We're building a 4 kW, 25,000 rpm induction motor into a milling spindle and need the iron that carries its winding. The winding has two poles and is fed at about 417 Hz. It lies in 24 slots, each with 44 wires of 0.75 mm inside an insulating liner 0.4 thick, and the wires are laid in from the bore. The rotor on the same axis is 49.4 mm across and 70 long. Outside is a water-cooled aluminium jacket with an 84 mm bore, which has to take the core's heat and hold it against 1.5 Nm, warm or cold. A thermistor trips the motor when the winding reaches 130 °C. We need 300 a year and can't pay for a press tool.

At 417 Hz solid iron would heat up badly from eddy currents, so the core is a bonded stack of 200 sheets, 0.35 mm thick. They are laser-cut, as there is no press tool, and the stack is ground to size.

The 50 mm bore leaves a 0.3 mm air gap. Teeth and outer ring are matched to work equally hard. Each 2 mm tooth gathers the field of 6.5 mm of bore, 3.3 times the density in the gap. The ring, 7.5 mm deep, carries half a pole's field, which is 25 / 7.5 = 3.3 times as well.

Each slot is 8.5 mm deep and widens outward, so the teeth keep their width. Inside its liner it has 40 mm² for 19 mm² of copper, a fill that can be wound in place. The mouth is 1.6 mm, just over twice the wire.

The outside is 84.09 mm, for a shrink fit. Aluminium grows faster than steel, by 0.0009 mm per kelvin at this size, so at nominal size the grip lasts to nearly 100 K of warming. That is enough while water keeps the jacket cooler than the core, but not if the water fails. Both can then warm by up to 110 K before the thermistor trips, which takes 0.10 mm: 0.01 mm more than the fit has, and tolerances can take more. So the core is also bonded into the jacket, with a retaining compound rated for 150 °C or more, brushed onto the core just before the heated jacket slides over it. At the core's rim, 1.5 Nm is only 36 N. Over the joint's 18,500 mm² that is 0.002 N/mm², and such a compound still holds several N/mm² at 130 °C.

The model, in build123d:

```python
"""Stator core."""

from math import radians, tan
from build123d import *

CORE_H = 70
STATOR_D = 84
STATOR_BORE = 50
SLOTS, SLOT_IN, SLOT_OUT, TOOTH, SLOT_MOUTH = 24, 26, 34.5, 2, 1.6
STATOR_SHRINK = 0.09  # and bonded with retaining compound, as heat can use up the shrink


def slot_corners(liner=0):
    slope, low, high = tan(radians(180 / SLOTS)), SLOT_IN + liner, SLOT_OUT - liner
    return [(r, side * (r * slope - TOOTH / 2 - liner)) for r, side in ((low, -1), (high, -1), (high, 1), (low, 1))]


def stator_slots(liner=0):
    with BuildSketch() as sketch:
        with PolarLocations(0, SLOTS):
            Polygon(*slot_corners(liner), align=None)
        if liner:
            fillet(sketch.vertices(), liner)
    return sketch.sketch


stock = 0

with BuildPart() as part:
    with BuildSketch():
        Circle((STATOR_D + STATOR_SHRINK) / 2 + stock)
        Circle(STATOR_BORE / 2 - stock, mode=Mode.SUBTRACT)
        add(stator_slots(), mode=Mode.SUBTRACT)
        with PolarLocations(STATOR_BORE / 2, SLOTS):
            Rectangle(3, SLOT_MOUTH, mode=Mode.SUBTRACT)
    extrude(amount=CORE_H)

result = part.part
```
